Sixty-two of these sheets, with one end sheet, form the 31.5 mm stator of a five-phase stepper motor that makes 500 steps a turn, and they must hold together before the motor is closed. Round the shaft's axis, a 34.9 mm rotor with 50 teeth, 0.8 mm wide at their tips, turns inside with a gap of 0.05 mm; each phase has two opposite coils, 2.4 mm thick and 4.4 mm deep, in insulation that takes 0.95 mm on each side; and the end caps fit the same bore, share an outline of 60 mm square less 10 mm at each corner, and are joined by M3 screws on 33 × 52.5 mm. The field alternates at up to 833 Hz, each sheet takes 0.013 N·m, and 1,860,000 are needed a year.

At 833 Hz solid iron would heat up, so the sheet is 0.5 mm M400-50A, stamped, which is also the only sensible way to make nearly two million.

Five phases of two coils give ten poles. At an even 36° they would all face rotor teeth together, since 36° is five pitches of 7.2°. They stand 33.12° and 40.32° apart instead, which shifts each by three fifths of a pitch. Three round-bottomed grooves, 1.4 mm wide and 0.8 mm deep from the honed bore, cut each pole's face into four teeth of 0.8 mm, to match the rotor's. The pole's neck is 4.2 mm wide, more than the 3.2 mm of its teeth together.

The slots reach a radius of 26.6 mm and leave 3.4 mm of iron at the flats. Four pegs, 2 mm across and 0.25 mm high, press into the next sheet with 0.02 mm of grip. They lie in the corners of the outline, outside the slots, as do the 3.4 mm screw holes. The stacked bore is honed to 35 mm. A sheet punched to that size would leave nothing to hone: taking 0.05 mm off each side would double the gap to 0.1 mm. The bore is therefore punched to 34.9 mm, which leaves 0.05 mm a side for the hone. The end sheet is honed with the others, so its designer is asked for the same 34.9 mm.

CAD program (CadQuery, mm):

```python
"""Stator lamination."""

from itertools import accumulate
from math import hypot, radians, tan
import cadquery as cq

FRAME = 60
LOBE_W, LOBE_R, NOTCH_R = 40, 2.5, 4  # the corners are notched to clear the mounting screws
SHEET = 0.5
TIE_X, TIE_Y = 33, 52.5
TIE_CLEAR_D = 3.4
ROTOR_TEETH, POLE_TEETH = 50, 4
TOOTH_PITCH = 360 / ROTOR_TEETH
BORE_D, HONE = 35, 0.05  # the stack is honed to this bore; each sheet is punched this much smaller on each side
GROOVE_W, GROOVE_DEPTH = 1.4, 0.8  # round floors leave iron at the roots of the stator's teeth and in the necks of the shoes
NARROW, WIDE = 4.6 * TOOTH_PITCH, 5.6 * TOOTH_PITCH  # each pole is 3/5 of a tooth pitch on from the last
POLE_STEPS = [WIDE, NARROW, NARROW, WIDE, NARROW] * 2
POLE_ANGLES = list(accumulate(POLE_STEPS[:-1], initial=NARROW / 2))
POLE_W, SHOE_R, SHOE_ARC, SLOT_R, SLOT_CORNER_R = 4.2, 19.3, 24.4, 26.6, 0.6
PEG_D, PEG_H, PEG_GRIP = 2, 0.25, 0.02  # half-sheared pegs lock each sheet to the next
STATOR_PEG_X = 52
STATOR_PEG_Y = 32


def from_axis(edge):
    center = edge.Center()
    return hypot(center.x, center.y)


def body_outline():
    """The notched square of the stack and both caps."""
    return (
        cq.Workplane("XY")
        .rect(FRAME, LOBE_W)
        .extrude(SHEET)
        .union(cq.Workplane("XY").rect(LOBE_W, FRAME).extrude(SHEET))
        .edges("|Z")
        .filter(lambda e: from_axis(e) > FRAME / 2)
        .fillet(LOBE_R)
        .edges("|Z")
        .filter(lambda e: from_axis(e) < FRAME / 2)
        .fillet(NOTCH_R)
    )


def stator_opening(bore=BORE_D):
    """The bore with its teeth, and the ten winding slots."""
    shoe = SHOE_R * tan(radians(SHOE_ARC / 2))
    pole = (
        cq.Workplane("XY")
        .polyline([
            (SHOE_R / 2, -shoe / 2),
            (SHOE_R, -shoe),
            (SHOE_R, -POLE_W / 2),
            (FRAME / 2, -POLE_W / 2),
            (FRAME / 2, POLE_W / 2),
            (SHOE_R, POLE_W / 2),
            (SHOE_R, shoe),
            (SHOE_R / 2, shoe / 2),
        ])
        .close()
        .extrude(SHEET)
    )
    grooves = (
        cq.Workplane("XY")
        .polarArray(BORE_D / 2 + GROOVE_DEPTH - GROOVE_W, -TOOTH_PITCH, 2 * TOOTH_PITCH, POLE_TEETH - 1)
        .slot2D(2 * GROOVE_W, GROOVE_W)
        .extrude(SHEET)
    )

    opening = cq.Workplane("XY").circle(SLOT_R).extrude(SHEET)
    for angle in POLE_ANGLES:
        opening = opening.cut(pole.rotate((0, 0, 0), (0, 0, 1), angle))
    opening = (
        opening.union(cq.Workplane("XY").circle(bore / 2).extrude(SHEET))
        .edges("|Z")
        .filter(lambda e: from_axis(e) > (SHOE_R + SLOT_R) / 2)
        .fillet(SLOT_CORNER_R)
    )
    for angle in POLE_ANGLES:
        opening = opening.union(grooves.rotate((0, 0, 0), (0, 0, 1), angle))
    return opening


tie_holes = cq.Workplane("XY").rarray(TIE_X, TIE_Y, 2, 2).circle(TIE_CLEAR_D / 2).extrude(SHEET)
peg_sockets = cq.Workplane("XY").rarray(STATOR_PEG_X, STATOR_PEG_Y, 2, 2).circle(PEG_D / 2).extrude(PEG_H)
pegs = (
    cq.Workplane("XY", origin=(0, 0, SHEET))
    .rarray(STATOR_PEG_X, STATOR_PEG_Y, 2, 2)
    .circle((PEG_D + PEG_GRIP) / 2)
    .extrude(PEG_H)
)

result = (
    body_outline()
    .cut(stator_opening(BORE_D - 2 * HONE))
    .cut(tie_holes)
    .cut(peg_sockets)
    .union(pegs)
)
```
